Under a spraying drone's arm hangs a spinning-disc atomizer. This housing is its upper body: it hangs from a rubber mount and shelters the motor's driver. Depths are below its top face, on the atomizer's axis.

- The rubber mount has a 36 mm flange on the top face and an M8 stud 9 mm long, which takes a 12 mm threaded insert.
- The driver, 18 mm across and 50 mm long, is glued in at 13 to 63 mm.
- A floor piece closes the housing at 108 mm. Its spigot is 57 mm across, and four radial 2.9 mm screws enter it at 102 mm, at 45 degrees to the valve.
- A drip valve seats 36 mm from the axis, with 2.9 mm tapping screws at 56 mm depth, 13 mm either side.
- A 4 mm lead enters from above, 19.8 mm toward the valve and 14 mm across.
- Spray, sun and washing; 2,000 a year.

A bell that opens downward sheds water and releases from a simple core. It is moulded in ASA for sunlight, 62 mm across at the rim with a 2.2 mm wall, narrowing upward for draft. The sloping shoulder leads to a 38 mm top, enough for the rubber mount's flange.

The stud's load goes into a central boss 17 mm across, bored 9 mm for a heat-set M8 insert. Its lower end, 13 mm down, is also where the driver is glued.

The valve needs a flat seat on a round wall. Two ribs, 6.4 mm wide at the rim and 5.1 mm at the screws, rise from the rim to just above its screws and stand out to 36 mm. They run down to the rim so that they draw with the mould, and they give the screws depth which the wall lacks.

The rim's bore is 57.6 mm, leaving 0.3 mm all round the spigot. Screw and lead holes are drilled afterwards, which avoids slides.

The lead's hole is the weak spot against water. It is 6 mm wide in a shoulder that faces up, and the 1 mm all round the lead, if left open, would let spray and washing water run in. So that gap is filled with neutral-cure silicone once the lead is through, over the full 4.3 mm that the wall measures along the lead. This silicone doesn't corrode copper, and it yields when the rubber mount sways. It needs two days to cure before the atomizer gets wet.

CAD program (CadQuery, mm):

```python
"""Atomizer housing. z is up and x points to the valve; the top face lies at z = -122, the rim at z = -230."""

from math import radians, tan
import cadquery as cq

PILOT = {2.9: 2.3, 3.5: 2.8, 4.2: 3.3}
DRAFT = 0.7  # of mouldings
LEAN = tan(radians(DRAFT))
NECK_Z = (-76, -122)
HOUSING_Z = -230
STALK_LEAD = (19.8, 14)
HOUSING_R, HOUSING_WALL, HOUSING_SCREW_Z, VALVE_SEAT, VALVE_SCREWS = 31, 2.2, HOUSING_Z + 6, 36, [(y, -178) for y in (-13, 13)]
HOUSING_SCREWS = (45, 135, 225, 315)


def turned(points):
    """Revolves a profile of (radius, height) about the z axis."""
    return cq.Workplane("XZ").polyline(points).close().revolve(360, (0, 0, 0), (0, 1, 0))


def housing_outside():
    top = NECK_Z[1]
    body = turned([(0, top), (19, top), (HOUSING_R - LEAN * (top - 16 - HOUSING_Z), top - 16), (HOUSING_R, HOUSING_Z), (0, HOUSING_Z)])
    for y, z in VALVE_SCREWS:
        seat = VALVE_SEAT + LEAN * (z - 10 - HOUSING_Z)
        boss = (
            cq.Workplane("XY", origin=(0, 0, HOUSING_Z))
            .center((24 + seat) / 2, y)
            .rect(seat - 24, 6.4)
            .extrude(z + 6 - HOUSING_Z, taper=DRAFT)
        )
        body = body.union(boss)
    return body


top, r = NECK_Z[1], HOUSING_R - HOUSING_WALL
housing = housing_outside().cut(
    turned([(0, HOUSING_Z), (r, HOUSING_Z), (r - LEAN * (top - 17 - HOUSING_Z), top - 17), (18, top - 3), (8.5, top - 3), (8.3, top - 13), (0, top - 13)])
)

# Housing screws, radially through the wall
screw_r = HOUSING_R - LEAN * (HOUSING_SCREW_Z - HOUSING_Z)
screw_hole = cq.Workplane("YZ", origin=(screw_r + 1, 0, HOUSING_SCREW_Z)).circle(3.2 / 2).extrude(-4)
for a in HOUSING_SCREWS:
    housing = housing.cut(screw_hole.rotate((0, 0, 0), (0, 0, 1), a))

# Pilot holes of the valve screws
housing = housing.cut(
    cq.Workplane("YZ", origin=(VALVE_SEAT + 1, 0, 0)).pushPoints(VALVE_SCREWS).circle(PILOT[2.9] / 2).extrude(-14)
)

# The gap round the lead, in its hole of 6 mm, is filled with neutral-cure silicone
housing = housing.cut(cq.Workplane("XY", origin=(0, 0, top)).moveTo(*STALK_LEAD).circle(6 / 2).extrude(-22))

# Hole for the insert
housing = housing.cut(cq.Workplane("XY", origin=(0, 0, top)).circle(9 / 2).extrude(-13))

result = housing
```
